This part seats four vial racks on a sample tray's frame, frees each without tools, and keeps their condensate from the drive in the middle. From the arm's axis and the frame's 309 mm top, each quadrant rack spans radii 60.5 to 143.5 mm and heights 11 to 38 mm, 5 mm from the next; its inner bead reaches radius 58.5 with its top 19 mm up, and at mid-arc a sprung toe 14 mm wide reaches out to radius 148.6, 11 mm up. The frame has a 36.5 mm bearing tower, four M3 holes on a 66 mm square, a stop, a sensor and the grommet of its lead between radii 26 and 51, kerbs 2.5 mm high round a motor between radii 60 and 133 and in a ring at radii 137.5 to 140, and a 9.5 mm drain hole at radius 128 for a 6.35 mm hose; the turret's cover turns 41 mm up, but within radius 50 its motor hangs down to 17 mm and its stop post to 10 mm above the frame; racks tilt 6° to come out and grow 0.4 mm when hot, and 3,000 are made yearly.

Racks must be held down, come free by hand and shed their water. Hooks, catches and a gutter in one ring call for a moulding at this volume. PC-ABS shrinks little, which helps a 309 mm ring keep its size; walls are about 2 to 2.5 mm.

Each rack's bead slides 1.7 mm under two hooks, whose undersides rise outward as a lead-in. At the rim a ramp pushes the toe inward until it springs under the catch. Pads stop the rack 0.6 mm out, so it can grow 0.4 mm and still keep 1.1 mm under the hooks. Pegs between the racks leave 0.3 mm a side.

The gutter, from radius 66 to 138 mm, falls 1° to a drain spout. The inner lip stands 0.5 mm above the racks, so water on them cannot run into the drive. Windows under the hooks and catches let a two-plate mould form them. Those of the hooks run down to the frame at one slope, which leaves the wall behind them 1.8 mm thick. Ended 8 mm higher, each would leave a ledge on the wall below it, an undercut of 0.3 mm.

1.2 mm kerbs keep water that lies on the deck out of the hook windows, but the racks' beads hang over these, and drops from them fall through on to the frame. The deck's inner wall is therefore bedded on the frame in a bead of silicone, so that this water cannot creep under it to the drive. The silicone is a neutral-cure one suited to polycarbonate. No knife reaches it under the deck, so the frame is first wiped there with a thin film of petroleum jelly, from which the silicone comes away when the deck is lifted off. Whoever does so must lay a new bead, on a new film, afterwards.

The model, in FreeCAD:

```python
"""Deck. The arm's axis is z, and the frame's top lies at z = 45."""

import math
import FreeCAD as App
import Part
from FreeCAD import Vector

DISC_R = 154.5
BASE_TOP = 45
TOWER_D = 36.5
DECK_SCREWS = [(x, y) for x in (-33, 33) for y in (-33, 33)]
SENSOR_LEAD_HOLE = (0, 38)
DRAIN, DRAIN_END = (-64, 111), 28
DECK_Z, RIM_Z, RIM_R, SKIRT_Z, LIP_R, LIP_TOP, DECK_WALL = 56, 58, 147, 48.5, 58, 83.5, 2.5
GUTTER_R, GUTTER_Z, GUTTER_FALL = (66, 138), 53, 1  # its floor falls by so many degrees to the drain
RIM_SLOT, RIM_SLOT_R, RIM_SLOT_ANGLES = (2.6, 14), 149.5, (-36, -18, 18, 36)
RACKS = 4
RACK_OUT = 143.5
RACK_GAP = 2.5
BEAD_Z = (60.5, 64)
TAB_W = 14
GUARD_R = 152.6
GUARD_TOP = 60.5
CATCH_R = 147.4
CATCH_Z = 56.2
CATCH = 1.2
HOOK_ANGLE = 37
HOOK_W = 6
HOOK_R = 60.3
PEG_PLAY, PAD_PLAY = 0.3, 0.6  # a rack at 60 C grows 0.4 outward, into its tab's spring


def lean(height, draft):
    return abs(height) * math.tan(math.radians(draft))


def pad(x0, x1, y0, y1, z0, z1, draft=1):
    """A rectangle extruded from z0 to z1, narrowing by the draft."""
    (low, a), (high, b) = sorted([(z0, 0), (z1, lean(z1 - z0, draft))])
    # a wedge rises along y, so it is drawn lying down and then stood up
    wedge = Part.makeWedge(x0 + a, low, -y1 + a, -y1 + b, x0 + b,
                           x1 - a, high, -y0 - a, -y0 - b, x1 - b)
    return wedge.rotated(Vector(0, 0, 0), Vector(1, 0, 0), 90)


def slab(points, y0, y1):
    """An outline in x, z from y0 to y1."""
    wire = Part.makePolygon([Vector(x, y0, z) for x, z in points], True)
    return Part.Face(wire).extrude(Vector(0, y1 - y0, 0))


def spun(points):
    """An outline in r, z turned about z."""
    wire = Part.makePolygon([Vector(r, 0, z) for r, z in points], True)
    return Part.Face(wire).revolve(Vector(0, 0, 0), Vector(0, 0, 1), 360)


def boss(d, z0, z1, draft=1):
    return spun([(0, z0), (d / 2, z0), (d / 2 - lean(z1 - z0, draft), z1), (0, z1)])


def rod(d, z0, z1):
    return Part.makeCylinder(d / 2, z1 - z0, Vector(0, 0, z0))


def turned(shape, angle):
    return shape.rotated(Vector(0, 0, 0), Vector(0, 0, 1), angle)


def around(shape, angles):
    """A copy of the shape at each angle about z."""
    return [turned(shape, a) for a in angles]


def catch_window():
    """The tab's slot, and the room for its toe under the rim; the slot's inner edge stops the tab"""
    return pad(RACK_OUT + 0.3, CATCH_R + CATCH + 0.8, -TAB_W / 2 - 0.6, TAB_W / 2 + 0.6, CATCH_Z, GUTTER_Z, -3)


def hook_places():
    return [360 / RACKS * k + a for k in range(RACKS) for a in (-HOOK_ANGLE, HOOK_ANGLE)]


def hook_window():
    """The room under a hook, which rises outward as a lead-in; it runs down to the frame, so that the mould's core can leave it"""
    low = BEAD_Z[1] + 0.25
    room = pad(LIP_R - 0.2, HOOK_R + 0.03, -HOOK_W / 2, HOOK_W / 2, low + 0.5, BASE_TOP, -2.5)
    return room.common(slab([(LIP_R - 2, low - 0.35), (HOOK_R + 1, low + 0.55), (HOOK_R + 1, BASE_TOP), (LIP_R - 2, BASE_TOP)], -HOOK_W, HOOK_W))


def gutter(drop=0):
    """The trough under the racks, or so much lower its underside"""
    inner, outer, top = GUTTER_R[0] - 0.4 * drop, GUTTER_R[1] + 0.4 * drop, DECK_Z - drop
    fall = App.Rotation(Vector(0, 0, 1), math.degrees(math.atan2(DRAIN[1], DRAIN[0]))) * App.Rotation(Vector(0, 1, 0), GUTTER_FALL)
    floor = App.Placement(Vector(0, 0, GUTTER_Z - drop), fall)
    trough = spun([(inner, top), (outer, top), (outer - 8, top - 8), (inner + 8, top - 8)])
    return trough.common(rod(2 * DISC_R, 0, 20).transformed(floor.toMatrix()))


def deck_underside():
    """In r, z from the skirt inward, without the gutter"""
    seat, rim = DECK_Z - DECK_WALL, RIM_Z - DECK_WALL
    return [(DISC_R - 1.9, SKIRT_Z), (DISC_R - 2.1, rim), (RIM_SLOT_R, rim), (RIM_SLOT_R - 2, seat), (142, seat), (141.8, BASE_TOP), (140.5, BASE_TOP), (140.3, seat), (LIP_R - 0.4, seat), (LIP_R - 0.6, BASE_TOP)]


def drain_bore():
    return boss(5, GUTTER_Z, DRAIN_END, 0.6).translated(Vector(*DRAIN, 0))


seat, flange, hook = DECK_Z - DECK_WALL, BASE_TOP + DECK_WALL, BEAD_Z[1]
rack_angles = [360 / RACKS * k for k in range(RACKS)]

deck = spun([(TOWER_D / 2 + 0.2, BASE_TOP), (TOWER_D / 2 + 0.2, flange), (LIP_R - 2.8, flange), (LIP_R - 2.2, LIP_TOP), (LIP_R - 0.5, LIP_TOP), (LIP_R, DECK_Z),
             (RIM_R, DECK_Z), (RIM_R + 0.1, RIM_Z), (DISC_R - 0.3, RIM_Z), (DISC_R, SKIRT_Z), *deck_underside()])
deck = turned(deck, 2.3)  # its seam falls where a catch window cuts it away
deck = deck.fuse(gutter(DECK_WALL)).removeSplitter()
deck = deck.cut(gutter())

rim_slot = pad(RIM_SLOT_R - RIM_SLOT[0] / 2, RIM_SLOT_R + RIM_SLOT[0] / 2, -RIM_SLOT[1] / 2, RIM_SLOT[1] / 2, RIM_Z, seat)
deck = deck.cut(around(rim_slot, [k + a for k in rack_angles for a in RIM_SLOT_ANGLES]))

# the guard in front of the tab, and the ramp that leads its toe to the catch
ramp = [(CATCH_R, CATCH_Z), (CATCH_R + 0.02, CATCH_Z + 0.4), (CATCH_R + 1.8, RIM_Z + 1.3)]
guard = slab([*ramp[1:], (GUARD_R, ramp[2][1]), (GUARD_R + 0.1, GUARD_TOP), (DISC_R - 0.6, GUARD_TOP), (DISC_R - 0.5, RIM_Z - 1)], -TAB_W, TAB_W)
guard = guard.common(pad(140, 160, -TAB_W / 2 - 0.3, TAB_W / 2 + 0.3, DECK_Z, GUARD_TOP))
deck = deck.fuse(around(guard, rack_angles)).removeSplitter()
lead_in = slab([(RIM_R - 1, CATCH_Z), *ramp, (RIM_R - 1, RIM_Z + 1.3)], -TAB_W, TAB_W)
lead_in = lead_in.common(pad(140, 160, -TAB_W / 2 - 0.6, TAB_W / 2 + 0.6, CATCH_Z, GUARD_TOP, -3))
deck = deck.cut(around(catch_window(), rack_angles) + around(lead_in, rack_angles))

# pads that keep the rack under its hooks
r = RACK_OUT + PAD_PLAY
stop = slab([(r, DECK_Z), (r + 0.05, RIM_Z - 0.9), (r + 0.6, RIM_Z - 0.1), (RIM_R + 0.5, RIM_Z - 0.1), (RIM_R + 0.5, DECK_Z)], -1, 1)
deck = deck.fuse(around(stop, [k + a for k in rack_angles for a in (9, -9)])).removeSplitter()

# each hook's window has a kerb against condensate; drops from the rack's bead still fall through, so the inner wall is bedded on the frame in silicone
catch = slab([(LIP_R - 1, hook), (HOOK_R, hook), (HOOK_R - 0.05, hook + 2), (HOOK_R - 1, hook + 3), (LIP_R - 1, hook + 3)], -HOOK_W, HOOK_W)
catch = catch.common(pad(50, 70, -HOOK_W / 2, HOOK_W / 2, hook, hook + 3))
kerb = pad(LIP_R - 1, HOOK_R + 1.4, -HOOK_W / 2 - 1.5, HOOK_W / 2 + 1.5, DECK_Z, DECK_Z + 1.2, 3)
deck = deck.fuse(around(catch, hook_places()) + around(kerb, hook_places())).removeSplitter()
deck = deck.cut(around(hook_window(), hook_places()))

peg = pad(-1, 1, PEG_PLAY - RACK_GAP, RACK_GAP - PEG_PLAY, GUTTER_Z - 3, RIM_Z + 0.8, 0.6)  # between the racks
room = gutter(1).fuse(rod(2 * RIM_R, DECK_Z - 1, LIP_TOP))
pegs = [turned(peg.translated(Vector(r, 0, 0)), 360 / RACKS * (k + 0.5)).common(room) for k in range(RACKS) for r in (80, 125)]
deck = deck.fuse(pegs).removeSplitter()

# spout for 1/4 inch hose
deck = deck.fuse(boss(7.6, GUTTER_Z - 3.5, DRAIN_END, 0.8).translated(Vector(*DRAIN, 0))).removeSplitter()
deck = deck.cut(drain_bore())

deck = deck.cut([rod(3.6, BASE_TOP, flange).translated(Vector(x, y, 0)) for x, y in DECK_SCREWS])
# round the stop, the sensor and its lead
deck = deck.cut([pad(24, 52.5, -12, 10, flange, BASE_TOP, 3),
                 boss(17, flange, BASE_TOP, 3).translated(Vector(*SENSOR_LEAD_HOLE, 0))])

result = deck.removeSplitter()
Part.show(result)
```
